This part closes the rear of a motor inside a conveyor drum and joins its casing to the standing rear shaft. Distances run rearward from the casing's end face.

- Casing: 108 mm register bore; four M5 threads on a 58.5 mm radius, 90 degrees apart.
- Shaft: stub 25.035 mm thick, from 32 mm to a shoulder at 64 mm. Its 8 mm key stands 3 mm proud, midway between two threads, to align the flats at both drum ends.
- Rotor bearing 6202 (35 x 11 mm): starts at 15 mm, floats axially against a 1.7 mm wave washer of 29 mm bore.
- Winding head: 60 to 88 mm in diameter, reaching 19 mm.
- The shell, 130 mm in bore, turns round the part.
- Belt tension bends the joint with 110 N m. A direct start may add 130 N m of torque.
- Hot oil must pass through to the winding.
- 2,000 a year.

Bending of 110 N m must pass from a 25 mm stub into the casing, so the hub comes first. It is 50 mm across and grips the stub over 32 mm. The 0.035 mm fit presses at about 40 MPa. Tilting changes that by 6 × 110,000 / (25 × 32²) = 26 MPa at the ends, so at this fit the joint stays closed. With friction of 0.1 it holds about 110 N m beside the keyway, less than a direct start brings, and the key backs it up. The keyway runs through to the bearing seat, so it can be broached.

A356 is gravity die cast: at 2,000 a year a metal mould pays, and it gives sound metal for the press fit. Spigot, bearing seat and shaft bore are turned in one chucking, which keeps the rotor true.

The body is a dish with an 8 mm floor, which starts 9 mm behind the winding head. The floor is to be proof-loaded. Four 10 mm holes on a 38 mm radius let oil in opposite the head. Each screw sees 110,000 / (4 × 41.4) = 664 N.

The part in CadQuery (millimetres):

```python
"""Rear flange."""

import math
import cadquery as cq


def C(size):
    return cq.Sketch.chamfer, size


def R(size):
    return cq.Sketch.fillet, size


SPIGOT_PLAY = 0.02
TAIL_BEARING = (15, 35, 11)  # 6202
SHAFT_KEY = (8, 7, 25, 4, 3.3)  # DIN 6885 A: width, height, length, depth in the shaft, depth in the hub
CLEARANCE = {3: 3.4, 4: 4.5, 5: 5.5}
WAVE_WASHER_H = 1.7  # as fitted; 3.8 free
STUB_D = 25
STUB_L = 32
CORE_HUB_D = 2 * STUB_D
CORE_D, CORE_SCREW_R, FLANGE_T, SPIGOT_D, SPIGOT_L = 126, 58.5, 7, 108, 3
CORE_SCREWS = [(CORE_SCREW_R * math.cos(a), CORE_SCREW_R * math.sin(a)) for a in map(math.radians, range(45, 360, 90))]
LEAD_IN = 0.8
OIL_HOLE_D = 10
OIL_HOLE_R = 38
SHIELD_OIL_HOLES = [(0, OIL_HOLE_R), (-OIL_HOLE_R, 0), (0, -OIL_HOLE_R)]
FLANGE_OIL_HOLES = SHIELD_OIL_HOLES + [(OIL_HOLE_R, 0)]
TAIL_BEARING_Z = 15
FLANGE_WALL_Z = 28
FLANGE_WALL = 8
FLANGE_EYE_D = 29
FLANGE_L = 64
FLANGE_SPIGOT = [(SPIGOT_D - SPIGOT_PLAY, -SPIGOT_L, C(0.5)), (SPIGOT_D - SPIGOT_PLAY, 0), (CORE_D, 0)]
FLANGE_BACK = [(105, FLANGE_T, R(1.5)), (103, FLANGE_WALL_Z + FLANGE_WALL, R(5)), (CORE_HUB_D + 2, FLANGE_WALL_Z + FLANGE_WALL, R(4)), (CORE_HUB_D, FLANGE_L)]
FLANGE_DISH = [(45, TAIL_BEARING_Z), (46, FLANGE_WALL_Z, R(2)), (94, FLANGE_WALL_Z, R(2)), (97, -SPIGOT_L)]
WAVE_SEAT_Z = TAIL_BEARING_Z + TAIL_BEARING[2] + WAVE_WASHER_H
FLANGE_BORE = [(TAIL_BEARING[1], TAIL_BEARING_Z, C(0.5)), (TAIL_BEARING[1], WAVE_SEAT_Z), (FLANGE_EYE_D, WAVE_SEAT_Z),
               (FLANGE_EYE_D, FLANGE_L - STUB_L), (STUB_D, FLANGE_L - STUB_L), (STUB_D, FLANGE_L, C(LEAD_IN))]


def half_section(corners):
    section = cq.Sketch().polygon([(d / 2, z) for d, z, *_ in corners + corners[:1]])
    for d, z, (edge, size) in [corner for corner in corners if len(corner) == 3]:
        corner_point = cq.selectors.NearestToPointSelector((d / 2, z, 0))
        section = edge(section.vertices(corner_point), size).reset()
    return section


def hub_keyway(key, bore, start, length):
    return cq.Workplane("XY", origin=(0, 0, start)).box(
        bore / 2 + key[4], key[0], length, centered=(False, True, False)
    )


section = half_section([*FLANGE_SPIGOT, (CORE_D, FLANGE_T), *FLANGE_BACK, *FLANGE_BORE[::-1], *FLANGE_DISH])

flange = (
    cq.Workplane("XZ")
    .placeSketch(section)
    .revolve(360, (0, 0, 0), (0, 1, 0))
    .cut(hub_keyway(SHAFT_KEY, STUB_D, TAIL_BEARING_Z, FLANGE_L))
    .copyWorkplane(cq.Workplane("XY", origin=(0, 0, FLANGE_L)))
    .pushPoints(CORE_SCREWS)
    .hole(CLEARANCE[5])
    .pushPoints(FLANGE_OIL_HOLES)
    .hole(OIL_HOLE_D)
)

result = flange
```
